A toy robot's drive box, which also carries its right leg. Datum: x to the robot's left from mid-plane, y back, z above floor. Points are (y, z).

- **Lid:** at x 17, three 2.2 mm screws at (11.2, 94.5), (6.5, 131), (−24.2, 104).
- **Motor:** 20 × 15 × 25 mm, axis (−11, 130.6), face at x 8.7, 10 mm rear boss. Two solder tags, 3.5 mm either side of the axis at x −13.8, reach up to z 139.8.
- **Gear pins:** 2 × 16 mm, from x 1.2, −0.3, −4.7 at (−11, 120.6), (−11, 110.1), (−7.3, 99.7). Gears start at x 9.1, 5.6, −1.6.
- **Crank hub:** 7.9 mm, (−3, 88), through the right side.
- **Leg eyes:** 5.6 mm, at (3.5, 113), x −22.3 to −26.3, and (−16, 100.3), x −28.3 to −32.3. A 2.2 × 6.5 mm washer-head screw in each post's end keeps them on.
- **Arm link:** 3.2 mm pin at (−12.6, 139.5), to x −22.
- **Torso:** 2.6 mm screws at x ±11.2, z 155, in front.
- **Circuit board:** 33.4 × 25.4 × 1.2 mm, underside z 143.4, slid in from behind.
- **Right hand's leads:** two, 1 mm, side by side at (0, 152), out through the right side.

Loads: leg 90 N, head 110 N through the torso screws. 200,000 yearly.

One moulding in black ABS holds one end of every shaft and pin, so the gears' centres depend little on assembly. It is a box with 1.4 mm walls, open towards the lid; a slide forms the two holes in the front wall.

The outer leg post decides the right side. A 90 N pull acts 11.9 mm outside the wall, 1.1 N m. A plain 7.4 mm hollow post has 37 mm³ and would see 29 MPa. An upright rib 2.2 mm thick and 27 mm tall at the wall brings this down to a few MPa for a downward pull; fore and aft it helps little, which needs a test. The wall behind is 0.7 mm thicker.

The floor is raised to x −4.6 under the gear pins. From the plain floor their bosses would be up to 25 mm tall; now the tallest is under 14 mm. The two taller ones are cored from outside.

The crank runs in a tube bearing 4.4 mm long. Above the roof the sides continue as walls, with a rail for the board and a slot that grips the hand's leads. The front wall there is 2.2 mm: 55 N on each screw gives 10 MPa of bearing pressure.

The model, in build123d:

```python
"""Gear case."""

import math
from build123d import *

DRAFT = 0.01  # the slope of pivots
SHOULDER_Z = 152
BIG, SMALL = (2.6, 2, 4.9), (2.2, 1.7, 4.2)
CRANK = (-3, 88)
MODULE = 0.5
PINION = 10
WHEELS = (30, 32, 34, 40)
TRAIN_LEAN = (90, 90, 110, 110)  # degrees from each wheel's axis to its pinion's
GEAR_X = (13.2, 9.7, 6.1, -0.9)
PINION_FACES = (4.4, 4.1, 4.1, 7.7)
PIN_D = 2
GEAR_PIN_X = (1.2, -0.3, -4.7)
MOTOR_X = 8.7
MOTOR_TAGS = (3.5, 9.2, -22.5)
CRANK_HUB = 8
CASE_X, CASE_WALL, BEARING_L, CASE_PAD, PAD_Z, ROOF_Z = 17, 1.4, 3, 0.7, (95, 138), 138.8  # the right side is thicker inside, behind the posts
CASE = [(-22.8, 75.5, 10), (9.8, 75.5, 11.5), (9.8, 104, 20), (3.2, 141.3, 0.8), (8.8, 142.6, 0.8), (8.8, 160, 2), (-22.8, 160, 2)]
CASE_SCREWS, EAR = [(11.2, 94.5), (6.5, 131), (-24.2, 104)], 6.5
DECK, DECK_X = [(-8.8, 98.2, 1), (-4.9, 98.2, 1), (-9.3, 110.6, 2), (-9.3, 121.2, 1), (-12.8, 121.2, 1), (-12.8, 109.8, 2)], -6  # the case's floor is raised under the gear pins
FIN_T, FIN_SCREW = 2.2, (11.2, 155)
HIPS = [(3.5, 113), (-16, 100.3)]
POST_D = 5.4
END_PLAY = 0.3
BLADES_X = [(22.3, 26.3), (28.3, 32.3)]
POST_RIBS = [(3.5, 103, 109, 117, 125), (-17.1, 86, 96.5, 104, 115)]  # y, and z where each rises from the case, is full, and falls again
ROD_X = (18.7, 22.05)
GUIDE = (-12.6, 139.5)
GUIDE_D = 3.2
BOARD_SIZE = (33.4, 25.4)
BOARD_AT = (-4.7, 143.4)
BOARD_T = 1.2
RAIL = 1.1
LEAD_D = 1
LEAD_GRIP = 0.9


def spot(axis, u, v, w):
    """The point at w along the axis and (u, v) across it."""
    return Vector({"x": (w, u, v), "y": (u, w, v), "z": (u, v, w)}[axis])


def polar(radius, degrees, at=(0, 0)):
    return at[0] + radius * math.cos(math.radians(degrees)), at[1] + radius * math.sin(math.radians(degrees))


def flipped(half):
    return [(-u, *rest) for u, *rest in reversed(half)]


def whole(half):
    """A symmetric outline from its half."""
    return half + [p for p in flipped(half) if abs(p[0]) > 1e-6]


def oblong(u0, u1, v0, v1, radius=0):
    return [(u0, v0, radius), (u1, v0, radius), (u1, v1, radius), (u0, v1, radius)]


def outline(corners, axis, w, inset=0.0):
    """A wire of lines and corner arcs across the axis at w, drawn in by inset."""
    points = [complex(*c[:2]) for c in corners]
    hand = math.copysign(1, sum((a.conjugate() * b).imag for a, b in zip(points, points[1:] + points[:1])))
    turns = []
    for k, p in enumerate(points):
        a, b = p - points[k - 1], points[(k + 1) % len(points)] - p
        a, b = a / abs(a), b / abs(b)
        bend = math.atan2((b / a).imag, (b / a).real)
        across = 1j * (a + b) / abs(a + b)
        p += across * hand * inset / math.cos(bend / 2)
        if len(corners[k]) > 2 and corners[k][2]:
            radius = max(corners[k][2] - inset * hand * math.copysign(1, bend), 0.3)
            run = radius * math.tan(abs(bend) / 2)
            turn = [p - a * run, p + across * math.copysign(radius / math.cos(bend / 2) - radius, bend), p + b * run]
        else:
            turn = [p]
        turns.append([spot(axis, q.real, q.imag, w) for q in turn])
    edges = []
    for turn, following in zip(turns, turns[1:] + turns[:1]):
        edges += [Edge.make_three_point_arc(*turn)] if len(turn) > 1 else []
        edges.append(Edge.make_line(turn[-1], following[0]))
    return Wire(edges)


def prism(corners, axis, start, end, draft=0.0, inset=0.0):
    """The outline, true at start, narrowing by the draft on its way to end."""
    first = outline(corners, axis, start, inset)
    if not draft:
        return Solid.extrude(Face(first), spot(axis, 0, 0, end - start))
    return Solid.make_loft([first, outline(corners, axis, end, inset + abs(end - start) * math.tan(math.radians(draft)))], ruled=True)


def turned(profile, axis, at=(0, 0)):
    """A body of revolution from (radius, place along the axis)."""
    section = Wire.make_polygon([spot(axis, at[0] + 0.6 * r, at[1] + 0.8 * r, w) for r, w in profile])
    return Solid.revolve(Face(section), 360, Axis(spot(axis, *at, 0), spot(axis, 0, 0, 1)))


def post(axis, at, tip, root, d, draft=0.6):
    """A round post or core pin, d across at its tip and wider toward its root."""
    return turned([(0, tip), (d / 2, tip), (d / 2 + abs(root - tip) * math.tan(math.radians(draft)), root), (0, root)], axis, at)


def rib(axis, u0, u1, v0, v1, tip, root, draft=0.6):
    """A wall or block, true at its tip and thicker toward its root."""
    return prism(oblong(u0, u1, v0, v1), axis, tip, root, -draft)


def boss(axis, at, tip, root, screw):
    return post(axis, at, tip, root, 2.1 * screw[0])


def pilot(axis, at, mouth, bottom, screw):
    """The cored hole for a tapping screw, true 3 mm from its mouth."""
    return post(axis, at, bottom, mouth, screw[1] - 2 * (abs(bottom - mouth) - 3) * math.tan(math.radians(0.55)), 0.55)


def train():
    """(y, z) of the motor, the three compound gears and the crank."""
    axes = [CRANK]
    for teeth, lean in zip(WHEELS[::-1], TRAIN_LEAN[::-1]):
        axes.append(polar(MODULE * (teeth + PINION) / 2, lean, axes[-1]))
    return axes[::-1]


def side_posts(hand):
    """On one side of the case, the right if hand is -1: the two posts that a leg hangs on, their ribs, and the arm link's guide pin."""
    steps = lambda a, b: [(0, CASE_X), (3.7, CASE_X), (3.5, a - 0.1), (POST_D / 2, a - 0.1), (POST_D / 2 - (b - a) * DRAFT, b), (POST_D / 2 - 0.3, b + END_PLAY), (0, b + END_PLAY)]
    guide = [(0, CASE_X), (GUIDE_D / 2 + 4 * DRAFT, CASE_X), (GUIDE_D / 2, ROD_X[1] - 0.7), (GUIDE_D / 2 - 0.5, ROD_X[1] - 0.1), (0, ROD_X[1] - 0.1)]
    posts = [turned([(r, hand * x) for r, x in profile], "x", at) for at, profile in [(GUIDE, guide)] + [(at, steps(*span)) for at, span in zip(HIPS, BLADES_X)]]
    for (y, *heights), (start, _) in zip(POST_RIBS, BLADES_X):
        root, crest = hand * (CASE_X + 0.5), hand * (start - 0.5)
        posts.append(rib("x", y - 1.1, y + 1.1, 70, 140, crest + hand, root - hand) & prism(list(zip((root, crest, crest, root), heights)), "y", y - 2, y + 2))
    return posts


def post_cores(hand, inset=0.0):
    return [post("x", at, hand * (end - 7.2 + inset), hand * (CASE_X - CASE_PAD - 0.1), 3.2 + 2 * inset) for at, (_, end) in zip(HIPS, BLADES_X)]


def post_pilots(hand):
    return [pilot("x", at, hand * (end + 1), hand * (end - 7.3), SMALL) for at, (_, end) in zip(HIPS, BLADES_X)]


def crank_bore(hand, inset=0.0):
    """It has the taper of the crank's hub."""
    return post("x", CRANK, hand * (CASE_X - BEARING_L), hand * (CASE_X + 2), CRANK_HUB + 0.15 + 2 * inset, 0.55)


def deck(inset=0.0):
    return prism(DECK, "x", -CASE_X - 2, DECK_X + inset, 0.5, -inset)


def gear_room(inset=CASE_WALL):
    """The inside of the case, under its roof."""
    room = prism(CASE, "x", CASE_X, inset - CASE_X - CASE_WALL, 0.5, inset) & prism(oblong(-40, 40, 60, ROOF_Z + CASE_WALL), "x", CASE_X, -20, 0.5, inset)
    return room - prism(oblong(-40, 40, PAD_Z[0], 170), "x", -20, inset - CASE_X - CASE_WALL + CASE_PAD) - deck(inset)


def board_bay(inset=0.0):
    """The room on the case's roof for the sound board and the leads; the case's sides shut it off from all that moves."""
    motor_y, reach = train()[0][0], MOTOR_TAGS[0] + 1.6
    tags = prism(oblong(motor_y - reach, motor_y + reach, ROOF_Z - 1, ROOF_Z + 3), "x", CASE_X, MOTOR_X + MOTOR_TAGS[2] - 1.5, 0.5, inset)
    return prism(oblong(CASE[0][0] + FIN_T, 15, ROOF_Z + CASE_WALL, 166), "x", CASE_X, inset - CASE_X, 0.5, inset) + tags


def board_rails(hand):
    """A groove that the board slides into from behind, with a lead-in and an end stop."""
    (y, z), depth = BOARD_AT, BOARD_SIZE[1]
    front, mouth, low, high = y - depth / 2 - 0.1, 2.6, z - 0.1, z + BOARD_T + 0.1
    rails = prism(oblong(front - 1.2, mouth, low - 1.2, high + 1.2), "x", hand * (CASE_X - RAIL), hand * (CASE_X + 0.5))
    return rails - prism([(front, low), (mouth - 1, low), (mouth + 0.1, low - 0.5), (mouth + 0.1, high + 0.5), (mouth - 1, high), (front, high)], "x", -20, 20)


def lead_slot(hand):
    """A funnel and a slot that grips a hand's two leads in line with the shoulder."""
    slot = whole([(LEAD_GRIP / 2, -LEAD_D - 0.1), (LEAD_GRIP / 2, 4), (3, 10)])
    return prism([(y, SHOULDER_Z + u) for u, y in slot], "x", hand * (CASE_X - 1), hand * (CASE_X + 2))


def case_cores(inset=0.0):
    """The two taller pin bosses are hollowed from outside."""
    return [post("x", (y, z - 0.4), x - 1.3 + inset, DECK_X, 2 + 2 * inset) for (y, z), x in zip(train()[1:3], GEAR_PIN_X)]


motor_y, motor_z = train()[0]
with BuildPart() as case:
    add(prism(CASE, "x", CASE_X, -CASE_X - CASE_WALL, 0.5))
    add([boss("x", at, CASE_X - EAR, CASE_X, SMALL) for at in CASE_SCREWS])
    add([gear_room(), board_bay(), deck(), lead_slot(-1)], mode=Mode.SUBTRACT)
    add([post("x", at, x - face - 0.15, DECK_X + CASE_WALL, 4) for at, x, face in zip(train()[1:4], GEAR_X, PINION_FACES[1:])])
    add(side_posts(-1) + [board_rails(-1), post("x", CRANK, BEARING_L - CASE_X, -CASE_X, CRANK_HUB + 3.2)])
    add(rib("x", motor_y + 10.25, motor_y + 11.5, motor_z - 4, motor_z + 3, -6, -CASE_X, 0.5))
    add([*case_cores(), *post_cores(-1), *post_pilots(-1), *(pilot("x", at, CASE_X, CASE_X - EAR, SMALL) for at in CASE_SCREWS)], mode=Mode.SUBTRACT)
    add([post("x", at, x - 0.05, CASE_X, PIN_D + 0.02, 0.55) for at, x in zip(train()[1:4], GEAR_PIN_X)], mode=Mode.SUBTRACT)
    add([crank_bore(-1), post("x", train()[0], -CASE_X - 2, -CASE_X + 4, 10.1, 0)], mode=Mode.SUBTRACT)
    add([post("y", (hand * FIN_SCREW[0], FIN_SCREW[1]), CASE[0][0] - 1, CASE[0][0] + 4, BIG[0] + 0.3, 0) for hand in (1, -1)], mode=Mode.SUBTRACT)

result = case.part
```
